We need the long side member of a mobile table's base, two per table and 400 a year. Datum: the table's centre at floor level, x lengthwise, y outward.

It stands on two swivel castors at x = ±585, y = 290. Each has an M12 stem, 25 mm long, above a 48 mm flange that must meet a level face 155 mm above the floor. The nut goes on from above, so leave spanner room.

On the inner side a 4 mm plate, 580 mm long and centred on x = 0, joins you. Its underside is at 181 mm and its edge at y = 189. Two 6 mm ribs at x = ±80 also come up from below and need a flat face to join. At x = ±565 we weld a 4 mm web across your inside, from the castor's face up to your top. Its foot runs from y = 277 to 320.

The worst castor pushes up with 1,080 N, up to 40 mm from its stem's axis. Our press brake takes 1.5 m. Floors are mopped daily.

An inverted channel gives depth from one sheet and leaves its underside open for the castor nuts and ribs. I use 4 mm S235, laser cut, folded and powder coated after welding.

The top face is 100 mm wide and 225 mm above the floor. Both flanges slope at 75 degrees, and the inner one reaches down to the plate. The castor's push acts at most 335 mm from the plate's end, so the moment is at most 1,080 x 0.335 = 362 N·m. The channel's section modulus there is about 4,470 mm³, which gives 81 MPa.

The outer flange runs deeper at each end and turns under into a level seat, 95 x 50 mm, with a 13 mm hole. The castors therefore need no separate bracket, but the seat does need the web at x = ±565. Its fold starts at y = 321 and the castor can push at y = 250, so the moment is 1,080 x 0.071 = 77 N·m. On the bare 95 x 4 mm sheet, with 253 mm³, that is about 300 MPa, above S235's 235 MPa. The web's foot, 43 x 4 mm, has 1,230 mm³ and would see 63 MPa if it took the whole moment. Weld it to the seat, the outer flange and the top before the beam carries any load. Over the seats the beam is 1,289 mm long, within the brake's reach.

CAD program (FreeCAD, mm):

```python
"""Base beam. Lies on its top face, outer flange toward -y. The origin is the middle of that face: y = 257, z = 225 on the table."""

import FreeCAD as App
import Part
from FreeCAD import Vector
from math import radians, sin, tan

SIDES = (-1, 1)
CLEAR = {3: 3.4, 4: 4.5, 5: 5.5, 6: 6.6, 12: 13}  # clearance holes, by thread
BEAM_T, BEAM_L, BEAM_W, BEAM_Y, BEAM_Z = 4, 1240, 100, 257, 225
BEAM_BEND, OUTER_FLANGE, INNER_FLANGE = 75, 44, 40
SEAT_L, SEAT_W, SEAT_X, SEAT_RUN = 95, 50, 597, 35  # the flange's ends turn under to carry the castors
CASTOR_X = 585
CASTOR_Y = 290
CASTOR_H = 155
SLOPE = radians(BEAM_BEND)
SEAT_FLANGE = (BEAM_Z - CASTOR_H - 4 * BEAM_T) / sin(SLOPE)
X_AXIS, Z_AXIS = Vector(1, 0, 0), Vector(0, 0, 1)


def bend(edge, width, t, angle):
    """Gives a bend of inside radius t, and the placement of the flange beyond it."""
    centre = Vector(0, 0, 2 * t)
    x = width / 2
    section = Part.Face(Part.makePolygon([
        Vector(-x, 0, 0), Vector(-x, 0, t), Vector(x, 0, t), Vector(x, 0, 0), Vector(-x, 0, 0)
    ]))
    body = section.revolve(centre, X_AXIS, angle)
    body.Placement = edge
    beyond = edge * App.Placement(Vector(), App.Rotation(X_AXIS, angle), centre)
    return body, beyond


def flange(place, outline, radius=0):
    """Gives a flat flange, with the corners of its far edge rounded to the radius."""
    points = [Vector(x, y, 0) for x, y in outline]
    body = Part.Face(Part.makePolygon(points + points[:1])).extrude(Vector(0, 0, BEAM_T))
    if radius:
        tip = max(y for x, y in outline)
        corners = [
            e for e in body.Edges
            if all(abs(v.Y - tip) < 1e-6 for v in e.Vertexes)
            and abs(e.Vertexes[0].X - e.Vertexes[-1].X) < 1e-6
        ]
        body = body.makeFillet(radius, corners)
    body.Placement = place
    return body


half, seat_in, seat_out = BEAM_L / 2, SEAT_X - SEAT_L / 2, SEAT_X + SEAT_L / 2
beam = Part.makeBox(BEAM_L, BEAM_W, BEAM_T, Vector(-half, -BEAM_W / 2, 0))

inner_edge = App.Placement(Vector(0, BEAM_W / 2, 0), App.Rotation())
inner_bend, inner = bend(inner_edge, BEAM_L, BEAM_T, BEAM_BEND)
inner_tip = half - INNER_FLANGE / tan(radians(70))
inner_flange = flange(
    inner,
    [(-half, 0), (half, 0), (inner_tip, INNER_FLANGE), (-inner_tip, INNER_FLANGE)],
    15,
)

outer_edge = App.Placement(Vector(0, -BEAM_W / 2, 0), App.Rotation(Z_AXIS, 180))
outer_bend, outer = bend(outer_edge, BEAM_L, BEAM_T, BEAM_BEND)
outline = [(half, 0), (seat_out, OUTER_FLANGE), (seat_out, SEAT_FLANGE), (seat_in, SEAT_FLANGE),
           (seat_in - SEAT_RUN, OUTER_FLANGE)]
outer_flange = flange(outer, outline + [(-x, y) for x, y in reversed(outline)])

parts = [inner_bend, inner_flange, outer_bend, outer_flange]

for s in SIDES:
    seat_edge = outer * App.Placement(Vector(s * SEAT_X, SEAT_FLANGE, 0), App.Rotation())
    seat_bend, seat = bend(seat_edge, SEAT_L, BEAM_T, 180 - BEAM_BEND)
    seat_flange = flange(
        seat,
        [(-SEAT_L / 2, 0), (SEAT_L / 2, 0), (SEAT_L / 2, SEAT_W), (-SEAT_L / 2, SEAT_W)],
        10,
    )
    parts += [seat_bend, seat_flange]

beam = beam.multiFuse(parts)

for s in SIDES:
    castor_hole = Part.makeCylinder(
        CLEAR[12] / 2, BEAM_T, Vector(s * CASTOR_X, BEAM_Y - CASTOR_Y, BEAM_Z - CASTOR_H - BEAM_T)
    )
    beam = beam.cut(castor_hole)

result = beam.removeSplitter()
Part.show(result)
```
